Background: a slotted bar limits how far a robot's locker door opens. It slides on a brass shoulder screw inside the locker, and this part holds that screw under the locker's ceiling.

Requirements
- 600 a year.
- The ceiling is 1 mm stainless sheet, smooth below. The part is joined to it permanently.
- The screw is a DIN 923 M6 with an 8 mm shoulder and 9 mm of thread. It goes in from below, and its shoulder seats 15 mm under the ceiling.
- With the door pushed to its stop, the bar pulls level with 523 N, about 1 mm below that seat and 25 degrees off the line of the locker's width.
- The locker's face frame stands 39 mm in front of the screw.
- With the door shut, the door's bracket for the bar reaches in to 19 mm in front of the screw. It fills the height from the screw's seat to 3 mm above it.
- It is wiped with disinfectant, and hands reach past it.

The ceiling is too thin to hold a screw that is pulled sideways 16 mm below it. The moment is 523 × 0.016, about 8.4 N m, and it has to reach the sheet over some length.

I use a channel with its legs up: 120 long, 34 wide, 15 high. At that width its front stays 2 mm clear of the shut door's bracket. The legs set the screw's seat at the right height, and their edges are two long lines for stitch welds. The channel lies along the locker's width, since most of the pull runs that way. Over 120 mm the moment then lifts the ceiling with only about 65 N at the ends. Across the channel the smaller part of the pull gives about 105 N over 34 mm.

The material is stainless 304, which welds to the ceiling and stands the disinfectant. It is 3 mm thick so that the web can be tapped M6. The screw's thread ends 9 mm up, inside the channel and clear of the ceiling.

It is cut by laser, bent twice and tumbled, so no burr is left for hands.

The part in CadQuery (millimetres):

```python
"""Stay anchor. A channel, stitch welded under the locker's ceiling along both legs. Its origin is where the shoulder screw seats"""

import cadquery as cq

LOCKER_H = 386
STAY_Z = 178
STAY_BRACKET_T = 3
ANCHOR_L = 120
ANCHOR_W = 34

rise = LOCKER_H / 2 - STAY_Z

channel = (
    cq.Workplane("XY")
    .workplane(offset=STAY_BRACKET_T)
    .box(ANCHOR_L, ANCHOR_W - 2 * STAY_BRACKET_T, rise - STAY_BRACKET_T, centered=(True, True, False))
    .edges("|X and <Z")
    .fillet(STAY_BRACKET_T)
)

anchor = (
    cq.Workplane("XY")
    .box(ANCHOR_L, ANCHOR_W, rise, centered=(True, True, False))
    .edges("|X and <Z")
    .fillet(2 * STAY_BRACKET_T)
    .cut(channel)
    .faces("<Z")
    .workplane(origin=(0, 0, 0))
    .hole(6)
)

result = anchor
```
